The upright shaft on which a table-top feeding arm swivels ±90°. Heights are above the table.

- Lower bearing 12 × 28 × 8 mm at 17 to 25; upper bearing 17 × 35 × 10 mm at 52 to 62.
- Worm wheel at 28 to 40, bore 15 mm, which transmits up to 3 N·m. Loose spacers fill 25 to 28 (bore 12.1) and 40 to 52 (bore 15.1).
- The whole stack must be drawn tight without play. Below the lower bearing, 4.5 mm is free above a sensor board.
- Angle sensor at 8.8 to 10.9: a 4 mm hole with a flat 1.5 mm from its axis. It reads 333° of a turn; with the arm straight ahead it must stand at the middle of its track, where the flat looks ahead.
- The column leaves the gear housing through a 21 mm hole at 62.6 to 66.
- It carries the shoulder housing, whose flat floor lies at 121 and has an 8 mm centring recess, 2 mm deep. Its angle must be fixed.
- Worst load: a hand pressing 100 N, 443 mm from the axis.
- Indoors, wiped down; 20 a year.

The hand's load bends the column with 100 × 443 = 44,300 N·mm at the upper bearing. Just below it, the 15 mm step still sees about 38,000 N·mm: 38,000 / 331 mm³ = 115 MPa, which stainless 303 carries, and it needs no coating where it is wiped.

The column is turned from bar in steps that shrink downward, so every part slides on from below. A 20 mm shoulder stops the upper bearing, and a locknut on M10 × 0.75 draws up the stack. The 15 and 17 mm steps start 0.2 mm late, so the nut clamps the parts and not the steps.

A 5 mm key drives the wheel. The tip has two opposite flats, so the sensor also goes on half a turn out, and then the 27° that it cannot read lie straight ahead, in the middle of the swivel. Turn the arm straight ahead and set the sensor to the middle of its track before it goes on.

At the top, a 40 mm head, 10 mm thick, has four M3 threads on a 22 mm circle, a 7.98 mm spigot and a hole for a 3 mm dowel that fixes the angle. The bearing seats are ground.

The part in FreeCAD (millimetres):

```python
"""Column."""

import math
import FreeCAD as App
import Part
from FreeCAD import Vector

X = Vector(1, 0, 0)
Z = Vector(0, 0, 1)


def on_circle(d, angles=(45, 135, 225, 315)):
    return [(d / 2 * math.cos(math.radians(a)), d / 2 * math.sin(math.radians(a))) for a in angles]


EDGE = 0.3
SLIP = 0.02
PITCH = {1.6: 0.35, 2: 0.4, 3: 0.5, 4: 0.7, 5: 0.8}
SENSOR_SHAFT = 4
SENSOR_FLAT = 1.5
HEAD_TOP = 121
COLUMN = [(4, 8, 12.8), (10, 12.8, 16.2), (8.8, 16.2, 17.5), (12, 17.5, 28.2), (15 - SLIP, 28.2, 52.2), (17, 52.2, 62), (20, 62, 111), (40, 111, HEAD_TOP), (8 - SLIP, HEAD_TOP, 122.8)]
COLUMN_FLAT_Z = (8, 12)  # two flats, ahead and behind: with the arm straight ahead, the sensor's rotor goes on at the middle of its track
WHEEL_KEY = (5, 10)
WHEEL_KEY_SEAT = 4.5
WHEEL_KEY_Z = 35
HEAD_AT, HEAD_DOWEL_AT, HEAD_DOWEL = on_circle(22), (-15.5, 0), (3, 6)


def half_section(outside, edge=EDGE):
    """The corners (r, z) of a turned piece, from its steps (diameter, from, to); outer corners are chamfered."""
    plain = [Vector(0, d / 2, z) for d, *ends in outside for z in ends]
    plain += [Vector(0, 0, outside[-1][2]), Vector(0, 0, outside[0][1])]
    corners = []
    for before, here, after in zip(plain[-1:] + plain, plain, plain[1:] + plain[:1]):
        come, go = here - before, after - here
        size = round(min(edge, 0.3 * come.Length, 0.3 * go.Length), 2)
        if here.y and size and come.cross(go).x > 0:
            corners += [here - come * (size / come.Length), here + go * (size / go.Length)]
        else:
            corners.append(here)
    return [(p.y, p.z) for p in corners]


def turned(corners):
    """A solid of revolution about Z from its corners (r, z); its seam is at +Y, clear of the key's seat."""
    points = [Vector(0, r, z) for r, z in corners]
    profile = Part.Face(Part.makePolygon(points + points[:1]))
    return profile.revolve(Vector(0, 0, 0), Z, 360)


def block(x, y, z):
    return Part.makeBox(abs(x[1] - x[0]), abs(y[1] - y[0]), abs(z[1] - z[0]), Vector(min(x), min(y), min(z)))


def hole(d, depth, point=False):
    """A drilled hole that goes down from its mouth."""
    return turned([(0, 0), (0, -depth - 0.18 * d * point), (d / 2, -depth), (d / 2, 0)])


def tapped(d, depth):
    """A blind thread, drilled two pitches deeper."""
    core, drilled = (d - PITCH[d]) / 2, depth + 2 * PITCH[d]
    return turned([(0, 0), (0, -drilled - 0.36 * core), (core, -drilled), (core, -depth), (d / 2, -depth), (d / 2, 0)])


FAR = (-300, 300)  # a cutter that is open on both sides


def key_seat(key, seat, at, tight=SLIP):
    """The floor of a parallel key's seat (DIN 6885, P9), which looks toward +X."""
    r = (key[0] - tight) / 2
    low, high = at - key[1] / 2 + r, at + key[1] / 2 - r
    a, b = Vector(seat, -r, low), Vector(seat, -r, high)
    c, d = Vector(seat, r, high), Vector(seat, r, low)
    edges = [
        Part.LineSegment(a, b).toShape(),
        Part.Arc(b, Vector(seat, 0, high + r), c).toShape(),
        Part.LineSegment(c, d).toShape(),
        Part.Arc(d, Vector(seat, 0, low - r), a).toShape(),
    ]
    return Part.Face(Part.Wire(edges))


HEAD_TAPS, HEAD_TAP = [Vector(x, y, HEAD_TOP) for x, y in HEAD_AT], 6
HEAD_DOWEL_HOLE = 5.5

column = turned(half_section(COLUMN))
column = column.cut(key_seat(WHEEL_KEY, WHEEL_KEY_SEAT, WHEEL_KEY_Z).extrude(X * WHEEL_KEY[0]))
for side in (-1, 1):
    column = column.cut(block(FAR, (side * SENSOR_FLAT, side * SENSOR_SHAFT), COLUMN_FLAT_Z))
for at in HEAD_TAPS:
    column = column.cut(tapped(3, HEAD_TAP).translated(at))
column = column.cut(hole(HEAD_DOWEL[0], HEAD_DOWEL_HOLE, point=True).translated(Vector(*HEAD_DOWEL_AT, HEAD_TOP)))

result = column
Part.show(result)
```
